When a drone's folding arm is locked by a hand lever, this safety catch must keep the lever shut until a thumb releases it. It sits on a flat seat on the arm with two M3 threads 8 mm apart. From the outer thread, a steel pin of 8 mm stands 39 mm further along the arm and 10 mm to the lever's side, and ends 2.4 mm above the seat's plane. The pin arrives from the lever's side, square to the arm, and leaves the same way; the lever's top lies 0.6 mm below the seat's plane. The catch must engage by itself, open at no more than about 25 N, and survive daily use in spray and dust. With four arms on each of 20,000 aircraft, 80,000 are needed a year.

One springy leaf can be the hook, the spring and the thumb tab together. I stamp it from 0.8 mm spring-hard 301 stainless and bend only the tab.

A 9.6 mm eye drops over the 8 mm pin with 0.8 mm to spare all round. The tab is 16 mm wide and rises at 30° on the side from which the pin comes. Its end stands over 5 mm up, well above the pin's 2.4 mm, so the pin slides under it and lifts the leaf. The same tab takes the thumb.

The free length from screw head to pin is about 36 mm. Lifting it 3 mm there takes about 21 N. A leaf of even width would see 3 x 190,000 x 0.8 x 3 / (2 x 36²) = 530 MPa; this one is narrowest at its root, 12 mm, and sees 21 x 36 x 6 / (12 x 0.8²) = 590 MPa there, still well within spring-hard strip. The leaf widens from its root toward the eye, which leaves metal round the hole.

CAD program (build123d, mm):

```python
"""Latch catch. A leaf whose eye drops over the end of the steel pin as the lever shuts; a thumb lifts its tab to free the lever.
The origin is on the arm's hinge axis, level with the seat: x runs out along the arm, y to the lever's side, z up from the seat. The outer thread is at (63, 64)."""

from math import acos, cos, radians, tan
from build123d import *

ADD = Mode.ADD
CUT = Mode.SUBTRACT
HERE = Location()
SIDE = Plane.XZ.location
PIN_D = 8
LINK_PIN = (102, 74)
CATCH_T = 0.8
CATCH_HOLE = 3.2
CATCH_SCREWS = [(55, 64), (63, 64)]


def outline(points, inset=0.0):
    """A sketch through corners (x, y) or (x, y, radius), moved inward by inset."""
    p = [Vector(q[0], q[1]) for q in points]
    hand = 1 if sum(a.cross(b).Z for a, b in zip(p, p[1:] + p[:1])) > 0 else -1
    turns = []
    for k, here in enumerate(p):
        a, b = (here - p[k - 1]).normalized(), (p[(k + 1) % len(p)] - here).normalized()
        corner = here + Vector(-a.Y - b.Y, a.X + b.X) * (hand * inset / (1 + a.dot(b)))
        if len(points[k]) < 3 or not points[k][2]:
            turns.append([corner])
            continue
        r = max(points[k][2] - inset * (1 if a.cross(b).Z * hand > 0 else -1), 0.1)
        half = acos(a.dot(b)) / 2
        turns.append([corner - a * r * tan(half), corner + (b - a).normalized() * (r / cos(half) - r), corner + b * r * tan(half)])
    edges = []
    for k, t in enumerate(turns):
        edges += [Edge.make_line(turns[k - 1][-1], t[0])] + ([Edge.make_three_point_arc(*t)] if len(t) == 3 else [])
    return Face(Wire(edges))


def rect(x0, x1, y0, y1, r=0):
    return [(x0, y0, r), (x1, y0, r), (x1, y1, r), (x0, y1, r)]


def pad(points, z0, z1, draft=0.0, at=HERE, mode=ADD, inset=0.0):
    """Extrudes an outline from z0 to z1; with draft it narrows toward z1."""
    first = at * Pos(0, 0, z0) * outline(points, inset)
    if not draft:
        return extrude(first, abs(z1 - z0), dir=way(at, 0, 0, z1 - z0), mode=mode)
    return loft([first, at * Pos(0, 0, z1) * outline(points, inset + abs(z1 - z0) * tan(radians(draft)))], ruled=True, mode=mode)


def spun(points, at=HERE, mode=ADD):
    """Revolves a half section (r, z) about z."""
    return revolve(at * SIDE * outline(points), Axis(spot(at), way(at)), mode=mode)


def post(d, z0, z1, draft=0.0, at=HERE, mode=ADD, bore=0.0):
    """A round boss or hole of diameter d at z0; with draft it narrows toward z1."""
    return spun([(bore / 2, z0), (d / 2, z0), (d / 2 - abs(z1 - z0) * tan(radians(draft)), z1), (bore / 2, z1)], at, mode)


def spot(at, x=0.0, y=0.0, z=0.0):
    return (at * Pos(x, y, z)).position


def way(at, x=0.0, y=0.0, z=1.0):
    return (spot(at, x, y, z) - at.position).normalized()


CATCH_BEND, CATCH_R, CATCH_ANGLE, CATCH_TAB, CATCH_EYE = LINK_PIN[1] + 8, 4, 30, 10, PIN_D + 1.6
CATCH_TAB_X = (LINK_PIN[0] - 8, LINK_PIN[0] + 8)


def catch_plan(tab):
    """The leaf in the flat, with so much of its tab."""
    (x0, y0), (x1, x2), y = CATCH_SCREWS[0], CATCH_TAB_X, LINK_PIN[1]
    return [(x0 - 4, y0 - 2.6, 1), (x1 - 10, y0 - 2.6, 8), (x2, y - 8, 4), (x2, CATCH_BEND + tab, tab / 5), (x1, CATCH_BEND + tab, tab / 5), (x1, y + 4, 2), (x0 - 4, y0 + 7, 3)]


bend = Pos(0, CATCH_BEND, CATCH_T + CATCH_R)
section = Pos(0, CATCH_BEND) * SIDE * outline(rect(*CATCH_TAB_X, 0, CATCH_T))
with BuildPart() as p:
    pad(catch_plan(0), 0, CATCH_T)
    revolve(section, Axis(bend.position, (1, 0, 0)), CATCH_ANGLE)
    (x0, x1), r = CATCH_TAB_X, 2.4
    pad([(x0, 0), (x1, 0), (x1, CATCH_TAB, r), (x0, CATCH_TAB, r)], -CATCH_R - CATCH_T, -CATCH_R, at=bend * Rot(CATCH_ANGLE, 0, 0))
    post(CATCH_EYE, 0, CATCH_T, at=Pos(*LINK_PIN), mode=CUT)
    for x, y in CATCH_SCREWS:
        post(CATCH_HOLE, 0, CATCH_T, at=Pos(x, y), mode=CUT)

result = p.part
```
